A bar that carries the specimen holder slides out of the right side of a microscope's stage, by up to 76 mm. Two ball grooves run through the bar and are open at its end. This part covers that end.

- Bar: black anodised aluminium, 13.5 mm wide and 5.8 mm high. The grooves, one in each side, are 3.5 mm high and 1.3 mm deep.
- Fixing point: one M2 tapped hole, 5 mm deep, in the middle of the width and 2.8 mm above the bar's underside.
- With the bar fully to the left, the cover enters the stage's channel by 0.5 mm. There the bar has 0.8 mm of room at each side and 0.3 mm below.
- Hands brush past it, so nothing may protrude or scratch.
- It carries no working load.
- It meets drips and 70% ethanol.
- 5,000 are needed each year.

The cover must close two grooves without standing out from the bar, because it dips into the channel with only 0.3 mm below it. The simplest way to match the outline is to saw it from the same 13.5 x 5.8 mm flat bar. Its edges then need no milling, and the same black anodising makes it look like part of the bar.

One M2 countersunk screw holds it, enough for a part without load. The head lies flush, so a passing hand meets a flat face. The thickness follows from that head: it is about 1.2 mm deep, and a 2 mm plate leaves about 0.8 mm of metal under it to clamp. The countersink is 4.5 mm wide and keeps at least 0.5 mm of metal to the nearest edge.

The slices are tumbled after drilling, which takes off the burrs of the saw.

CAD program (build123d, mm):

```python
"""End plate, drawn in its place on the stage: x runs to the rear, y to the left and z up.
The bar's underside is at z = 11.5 and its right end at y = -89.5."""

from collections import namedtuple
from build123d import *

Bore = namedtuple("Bore", "at way d depth kind")
LEFT = (0, 1, 0)
CUT = Mode.SUBTRACT
RMS = 20.32
PITCH = {1.6: 0.35, 2: 0.4, 2.5: 0.45, 3: 0.5, 4: 0.7, 5: 0.8, RMS: 0.706, 28: 1}
CROSS_FRONT = 61.2
CROSS_REAR = 74.7
CROSS_FLOOR = 11.5
CROSS_TOP = 17.3
CROSS_FROM = -89.5
END_T = 2
CROSS_X = (CROSS_FRONT + CROSS_REAR) / 2
CROSS_RACE_Z = 14.3
END_HOLES = [Bore((CROSS_X, CROSS_FROM - END_T, CROSS_RACE_Z), LEFT, *size) for size in ((2.2, END_T, "through"), (4.5, 2.25, "sink"))]


def outline(points):
    """A face from corners (x, y), arcs (x, y on the way, x, y at the end) and tangent arcs (any label, x, y)."""
    edges = []
    for a, b in zip(points, [*points[1:], points[0]]):
        if len(b) == 4:
            edges.append(Edge.make_three_point_arc(a[-2:], b[:2], b[2:]))
        elif len(b) == 3:
            edges.append(Edge.make_tangent_arc(a[-2:], edges[-1] % 1, b[1:]))
        elif a[-2:] != b:
            edges.append(Edge.make_line(a[-2:], b))
    face = Face(Wire(edges))
    return face if face.normal_at().Z > 0 else -face


def spun(points):
    """A solid about z from an outline of (radius, z)."""
    with BuildPart() as part:
        revolve(Plane.XZ * outline(points), Axis.Z)
    return part.part


def slab(x0, x1, y0, y1, z0, z1):
    return Solid.make_box(x1 - x0, y1 - y0, z1 - z0, Plane((x0, y0, z0)))


def drill_size(hole):
    if hole.kind.startswith("tap"):
        return round((hole.d - PITCH[hole.d]) * 20) / 20
    return round(hole.d - 0.2, 1) if hole.kind.startswith("ream") else hole.d


def drill_depth(hole):
    return hole.depth + (3 * PITCH[hole.d] if hole.kind == "tap blind" else 0)


def bored(holes):
    cutters = []
    for hole in holes:
        r, core, deep = hole.d / 2, drill_size(hole) / 2, drill_depth(hole)
        wall = [] if hole.kind == "sink" else [(r, hole.depth)]
        floor = [(core, hole.depth), (core, deep), (0, deep + 0.6 * core)] if hole.kind.endswith("blind") else [(0, hole.depth)]
        cutters.append(Plane(hole.at, z_dir=hole.way) * spun([(0, 0), (r, 0), *wall, *floor]))
    return cutters


with BuildPart() as plate:
    add(slab(CROSS_FRONT, CROSS_REAR, CROSS_FROM - END_T, CROSS_FROM, CROSS_FLOOR, CROSS_TOP))
    add(bored(END_HOLES), mode=CUT)

result = plate.part
```
